Front end of a 400 W servo motor: bolts it to the machine and carries the front bearing. Datum: mounting face and shaft axis.
- Machine: 60 mm square, pilot 50 h7 and 3 high, four 4.5 mm holes on a 70 mm circle. Nothing else may stand proud.
- Bearing 32 x 9, its rear face 13 mm behind the datum, free to slide; 331 N radially. A wave washer 31.6 x 26.4, fitted height 1.6, pushes its front face with up to 60 N.
- Shaft seal 28 x 4, within the pilot.
- Frame: starts 6.5 mm behind the datum, bore 54 mm; four M3 cap screws at radius 31, 59° from horizontal and every 90°.
- The potted winding has a hollow 38 mm wide and 13.5 mm behind the datum; outside it, insulation starts at 11 mm.
- Gearbox oil in front; 100,000 a year.

Bearing, seal and pilot must share one axis, so they sit in one piece. It is die-cast in A380 for its ribs and pockets, then turned from both sides.

A 37 mm boss reaches back 13 mm and enters the winding's hollow with 0.5 mm to spare. Its wall round the 32 mm H6 seat is about 2.4 mm. The seat runs on to 2.4 mm behind the datum, which leaves the washer its 1.6 mm. A 1.2 mm shoulder, bored to 24 mm, parts the washer from the seal, whose 4.2 mm deep bore puts it 0.2 below the pilot's face.

The spigot is 2.5 mm long. Between it and the boss, six pockets with 2.5 mm ribs leave 5 mm of metal under the pilot instead of 9.5, which keeps the casting even. The M3 heads lie 0.2 mm below the mounting face in pockets 3.2 deep, open to the sides, where next to no wall would be left.

CAD program (CadQuery, mm):

```python
"""Front flange. Die casting with pilot, seal bore and the floating bearing's seat; z = 0 is the mounting face."""

import math
import cadquery as cq

SQUARE = 60
FLANGE_T = 6.5
FLANGE_CORNER_R = 4.5
PILOT_D, PILOT_H = 50, 3
MOUNT_PCD, MOUNT_HOLE_D = 70, 4.5
CAST_DRAFT = 1.5
CORE_DRAFT = 4
LEAD_IN, EDGE_BREAK, FLANGE_CHAMFER = 0.5, 0.3, 0.4
REGISTER_PLAY = 0.01  # off each spigot; with h6, about g6
SCREW_CIRCLE_R = 31
HOUSING_SCREW_ANGLE = 59
HEAD_POCKET_W, HEAD_POCKET_DEPTH = 6.4, 3.2
M3_CLEAR = 3.4
FRAME_BORE_D = 54
FLANGE_SPIGOT_H = 2.5
SPIGOT_WALL = 2.2
FLANGE_BOSS_D, FLANGE_WEB_Z, FLANGE_RIB_W = 37, -2, 2.5
POCKET_CORNER_R, POCKET_FLOOR_R = 1.5, 0.8
SEAL_D = 28
SEAL_X = -1.2
SEAL_SHOULDER_D = 24
WAVE_H = 1.6
FRONT_D = 32
FRONT_W = 9
FRONT_SHOULDER_X = -13
WAVE_SEAT_X = FRONT_SHOULDER_X + FRONT_W + WAVE_H


def polar(radius, angle):
    return radius * math.cos(math.radians(angle)), radius * math.sin(math.radians(angle))


def tan(angle):
    return math.tan(math.radians(angle))


HOUSING_SCREWS = [polar(SCREW_CIRCLE_R, HOUSING_SCREW_ANGLE + 90 * k) for k in range(4)]
MOUNT_HOLES = [polar(MOUNT_PCD / 2, 45 + 90 * k) for k in range(4)]


def edge_slots(body):
    """Four round-ended slots, from the screws out through the nearest side."""
    x, y = HOUSING_SCREWS[0]
    slot = (
        cq.Workplane("XY", origin=(x, y + HEAD_POCKET_W, -HEAD_POCKET_DEPTH))
        .slot2D(3 * HEAD_POCKET_W, HEAD_POCKET_W, 90)
        .extrude(HEAD_POCKET_DEPTH + 1, taper=-CORE_DRAFT)
    )
    for k in range(4):
        body = body.cut(slot.rotate((0, 0, 0), (0, 0, 1), 90 * k))
    return body


def kidney_pockets(mouth, floor, inner_d, outer_d, rib_w):
    """The ring between a bearing boss and a spigot, parted by ribs, from z = mouth to z = floor."""
    ring = cq.Sketch().circle(outer_d / 2).circle(inner_d / 2, mode="s")
    for angle in range(0, 180, 60):
        ring = ring.rect(2 * outer_d, rib_w, angle=angle, mode="s")
    ring = ring.vertices().fillet(POCKET_CORNER_R).reset()
    return (
        cq.Workplane("XY", origin=(0, 0, mouth))
        .placeSketch(ring)
        .extrude(floor - mouth, taper=CORE_DRAFT)
        .faces(">Z")
        .edges()
        .fillet(POCKET_FLOOR_R)
    )


def turned(points):
    """A half section through (radius, z), revolved about z."""
    return cq.Workplane("XZ").polyline(points).close().revolve(360, (0, 0, 0), (0, 1, 0))


back = -FLANGE_T
plate = (
    cq.Workplane("XY", origin=(0, 0, back))
    .placeSketch(cq.Sketch().rect(SQUARE, SQUARE).vertices().fillet(FLANGE_CORNER_R).reset())
    .extrude(FLANGE_T, taper=CAST_DRAFT)
    .copyWorkplane(cq.Workplane("XY"))
    .pushPoints(MOUNT_HOLES)
    .hole(MOUNT_HOLE_D)
    .faces(">Z").edges().chamfer(FLANGE_CHAMFER)
    .faces("<Z").edges().chamfer(EDGE_BREAK)
)

pilot = cq.Workplane("XY").circle(PILOT_D / 2).extrude(PILOT_H).faces(">Z").edges().chamfer(EDGE_BREAK)

ring_r, ring_in = (FRAME_BORE_D - REGISTER_PLAY) / 2, FRAME_BORE_D / 2 - SPIGOT_WALL
spigot_end = back - FLANGE_SPIGOT_H
spigot = turned([
    (ring_in, back),
    (ring_r, back),
    (ring_r, spigot_end + LEAD_IN),
    (ring_r - LEAD_IN, spigot_end),
    (ring_in + FLANGE_SPIGOT_H * tan(CORE_DRAFT), spigot_end),
])

boss_r = FLANGE_BOSS_D / 2
boss = turned([
    (0, back),
    (boss_r, back),
    (boss_r + (FRONT_SHOULDER_X - back) * tan(CAST_DRAFT), FRONT_SHOULDER_X),
    (0, FRONT_SHOULDER_X),
])

flange = plate.union(pilot).union(spigot).union(boss)
flange = flange.cut(kidney_pockets(back, FLANGE_WEB_Z, FLANGE_BOSS_D, 2 * ring_in, FLANGE_RIB_W))
flange = edge_slots(flange)

bore = turned([
    (0, PILOT_H),
    (SEAL_D / 2 + EDGE_BREAK, PILOT_H),
    (SEAL_D / 2, PILOT_H - EDGE_BREAK),
    (SEAL_D / 2, SEAL_X),
    (SEAL_SHOULDER_D / 2, SEAL_X),
    (SEAL_SHOULDER_D / 2, WAVE_SEAT_X),
    (FRONT_D / 2, WAVE_SEAT_X),
    (FRONT_D / 2, FRONT_SHOULDER_X + LEAD_IN),
    (FRONT_D / 2 + LEAD_IN, FRONT_SHOULDER_X),
    (0, FRONT_SHOULDER_X),
])

result = (
    flange.cut(bore)
    .copyWorkplane(cq.Workplane("XY"))
    .pushPoints(HOUSING_SCREWS)
    .hole(M3_CLEAR)
)
```
